This piece carries the height-adjustable armrest on the sitter's right and bolts under an office chair's seat. From the centre of its post's foot (x toward the seat, front at −y), the seat board's underside lies at z −15 with M6 bolts at (110, −24.5), (110, 29.5) and (152, 2.5), and fabric, staples and a shell's rim take the first 1.6 mm below the board from x 60 to 88. A sleeve of 28.4 x 38.2 mm bore, ridged front and rear, slides 70 mm on the post, which leans 6 degrees forward; a latch hanging inside the post holds the sleeve at eight heights 10 mm apart by a tooth 18.4 mm wide and 4.4 mm tall on the seat's side, where its 8.4 x 16 mm button also passes through; with the sleeve down, tooth and button both start 97 mm up the post, and the latch's body reaches 9.9 mm from the post's centre line toward the seat; the load is 750 N down, 90 mm ahead of the foot, and 30,000 are needed a year.

The load bends the neck with 750 N × 0.11 m = 82 Nm at the first bolts, and twists it with 750 N × 0.09 m = 67 Nm. Glass-filled nylon, moulded in one piece with the post, takes both if the neck is deep and braced.

The underside is open so that the core can draw. Six lengthwise walls run from under the post to the bolts. An open section twists easily, so two crossed pairs of ribs and three square ones tie them together; they taper from 3.1 mm at most to about 2.4 mm at the lower edge. The neck's top stays 2.2 mm below the board until x 88, to clear fabric and shell.

The post is hollow for the latch, and 28 mm wide for 0.2 mm of play a side. Its walls thin from 4.8 mm at the foot to 2.9 mm at the top, so that the core draws upward and the latch has room. Its inner wall has eight notches and a slot for the button. The slot's upper end stops the sleeve from pulling off.

The stress at the front bolt is estimated at 88 MPa of about 110, so the first mouldings need the load test.

The model, in CadQuery:

```python
"""Right arm support."""

import math
import cadquery as cq

MECH_Z = 376
PLATE_Z = (44, 80)
SEAT_Z = MECH_Z + PLATE_Z[1]
ARM_AT = (294, 13, 471)
ARM_LEAN = 6
ARM_SEAT = SEAT_Z - ARM_AT[2]
ARM_NECK = ARM_SEAT - 2.2  # clears the cover's turned edge
ARM_TOP = [(-20, 6, 0), (12, 6, 0), (54, ARM_NECK, 30), (88, ARM_NECK, 0), (90, ARM_SEAT, 0), (175, ARM_SEAT, 0)]
ARM_UNDER = [(-20, -17, 0), (-13, -26, 6), (60, -46, 60), (100, -48, 60), (175, -36, 0)]
ARM_PLAN = [(-15.5, 18.5, 3), (0, 21.5, 8), (30, 21.5, 26), (88, 38.5, 30), (168, 39.5, 10)]
ARM_BOLTS, ARM_FLOOR, ARM_RIB, ARM_LANE, BOLT_LANE = [(110, -24.5), (110, 29.5), (152, 2.5)], 4.4, 3.5, 3.3, 14.6
ARM_BRACES, ARM_BRACE = [(8, 55), (38, 55), (62, 90), (100, 90), (120, 90)], 3.2  # ribs across the neck, as (x, angle); the slanted ones cross in pairs
SLEEVE = (34, 36)
SLEEVE_CREST = 4
SLEEVE_WALL = 2.8
POST_INSET, POST_WALL, POST_WAIST, POST_LENGTH = SLEEVE_WALL + 0.2, 4.8, -3, 190
BUTTON = (8.4, 16)
BUTTON_Z = 97
NOTCHES = 8
NOTCH_PITCH = 10
NOTCH = (19, 5)
ARM_TRAVEL = (NOTCHES - 1) * NOTCH_PITCH


def tan(degrees):
    return math.tan(math.radians(degrees))


def symmetric(half):
    """A whole outline from its corners on +x."""
    return [*half, *((-x, y, r) for x, y, r in half[::-1] if x)]


def oblong(width, length, radius=0, at=(0, 0)):
    return [(at[0] + i * width / 2, at[1] + j * length / 2, radius) for i, j in ((1, -1), (1, 1), (-1, 1), (-1, -1))]


def edges_of(corners, inset=0):
    """Lines and arcs round anticlockwise corners (x, y, radius), set in by inset."""
    runs = []
    for before, (x, y, radius), after in zip([corners[-1], *corners], corners, [*corners[1:], corners[0]]):
        into = cq.Vector(x - before[0], y - before[1]).normalized()
        out = cq.Vector(after[0] - x, after[1] - y).normalized()
        turn = math.atan2(into.cross(out).z, into.dot(out))
        corner = cq.Vector(x, y) + cq.Vector(0, 0, 1).cross(into + out) * (inset / (1 + into.dot(out)))
        reach = (radius - inset * math.copysign(1, turn)) * abs(math.tan(turn / 2)) if radius else 0
        runs.append((corner - into * reach, into, corner + out * reach, radius))
    edges = []
    for (start, into, end, radius), following in zip(runs, [*runs[1:], runs[0]]):
        if radius:
            edges.append(cq.Edge.makeTangentArc(start, into, end))
        edges.append(cq.Edge.makeLine(end, following[0]))
    return edges


def drafted(corners, start, end, draft=0, inset=0, plane="XY"):
    """An outline extruded from start to end along the plane's normal, narrowing by the draft."""
    base = cq.Location(cq.Plane.named(plane))
    wires = [
        cq.Wire.assembleEdges(edges_of(corners, inset + abs(z - start) * tan(draft))).moved(base * cq.Location((0, 0, z)))
        for z in (start, end)
    ]
    return cq.Workplane(obj=cq.Solid.makeLoft(wires, True))


LEAN = cq.Location((0, 0, 0), (1, 0, 0), -ARM_LEAN)
ARM_OUTLINE = [*((x, -y, r) for x, y, r in ARM_PLAN), *ARM_PLAN[::-1]]


def arm_side(top, under):
    side = drafted([*under, *top[::-1]], -70, 70, plane="XZ")
    return cq.Workplane(obj=side.val().moved(LEAN))


def arm_ceiling(wall):
    """All that lies a wall's thickness under the arm's top."""
    top = [(-20, 6 - wall, 0), (11, 6 - wall, 0), (53, ARM_NECK - wall, 30), (87, ARM_NECK - wall, 0), (92, ARM_SEAT - wall, 0), (175, ARM_SEAT - wall, 0)]
    return arm_side(top, [(-20, -70, 0), (175, -70, 0)])


def faceted(radius):
    """The sleeve's section, with a crest at the front and the rear. The post and both bores are set in from it."""
    x, y = SLEEVE[0] / 2, SLEEVE[1] / 2
    return symmetric([(0, -y - SLEEVE_CREST, 0), (x, -y, radius), (x, y, radius), (0, y + SLEEVE_CREST, 0)])


def post():
    return drafted(faceted(POST_INSET + 2.5), -0.1, POST_LENGTH, inset=POST_INSET)


def rack():
    """The slot and notches in the post's inner wall."""
    notches = [oblong(*NOTCH, 0.6, at=(0, BUTTON_Z + NOTCH[1] / 2 - 0.4 + k * NOTCH_PITCH)) for k in range(NOTCHES)]
    length = ARM_TRAVEL + BUTTON[1] + 1.1
    slot = oblong(BUTTON[0] + 0.6, length, 1, at=(0, BUTTON_Z + length / 2 - 0.9))
    return [drafted(c, SLEEVE[0] / 2 - 2, 8, 1, -0.1, "YZ") for c in (*notches, slot)]


def post_bore():
    return drafted(faceted(POST_INSET + POST_WALL + 0.5), POST_WAIST, POST_LENGTH, -0.55, POST_INSET + POST_WALL)


def arm_pockets():
    """Open below, between six ribs that run from under the post to the bolts."""

    def edge(out):
        return [(-11.6, ARM_LANE / 2 + out, 0), (45, ARM_LANE / 2 + out, 0), (135, BOLT_LANE / 2 + out, 0), (164.5, BOLT_LANE / 2 + out, 0)]

    def flipped(corners):
        return [(x, -y, r) for x, y, r in corners[::-1]]

    first = flipped(edge(0))[::-1] + edge(0)[::-1]
    second = edge(ARM_RIB) + edge(ARM_RIB + ARM_LANE)[::-1]
    third = [*edge(2 * ARM_RIB + ARM_LANE), (164.5, 35.3, 6), (88.5, 34, 26), (29.4, 17.4, 30), (0, 17.4, 0), (-11.6, 16.4, 0)]
    pockets = drafted(first, POST_WAIST, -60, -0.55)
    for lane in (second, flipped(second), third, flipped(third)):
        pockets = pockets.union(drafted(lane, POST_WAIST, -60, -0.55))
    pockets = pockets.intersect(arm_ceiling(ARM_FLOOR))

    brace = drafted(oblong(120, ARM_BRACE), 0, -60, 0.5).val()  # the braces bear the neck's twist under a hand on the pad's front
    places = [cq.Location((x, 0, 0), (0, 0, 1), turn) for x, angle in ARM_BRACES for turn in sorted({angle, 180 - angle})]
    braces = cq.Workplane("XY").pushPoints(places).eachpoint(lambda place: brace.moved(place))
    return pockets.cut(braces)


def make_right_arm_support():
    """For the sitter's right, with the post along z; the left one is its mirror image."""
    support = (
        drafted(ARM_OUTLINE, -0.1, -60, -1)
        .intersect(arm_side(ARM_TOP, ARM_UNDER))
        .union(post())
        .cut(arm_pockets())
        .cut(post_bore())
    )
    for opening in rack():
        support = support.cut(opening)
    bolts = [(LEAN * cq.Location((x, y, ARM_SEAT - ARM_FLOOR / 2))).toTuple()[0] for x, y in ARM_BOLTS]
    return support.cut(cq.Workplane("XY").pushPoints(bolts).cylinder(2 * ARM_FLOOR, 3.5))


result = make_right_arm_support()
```
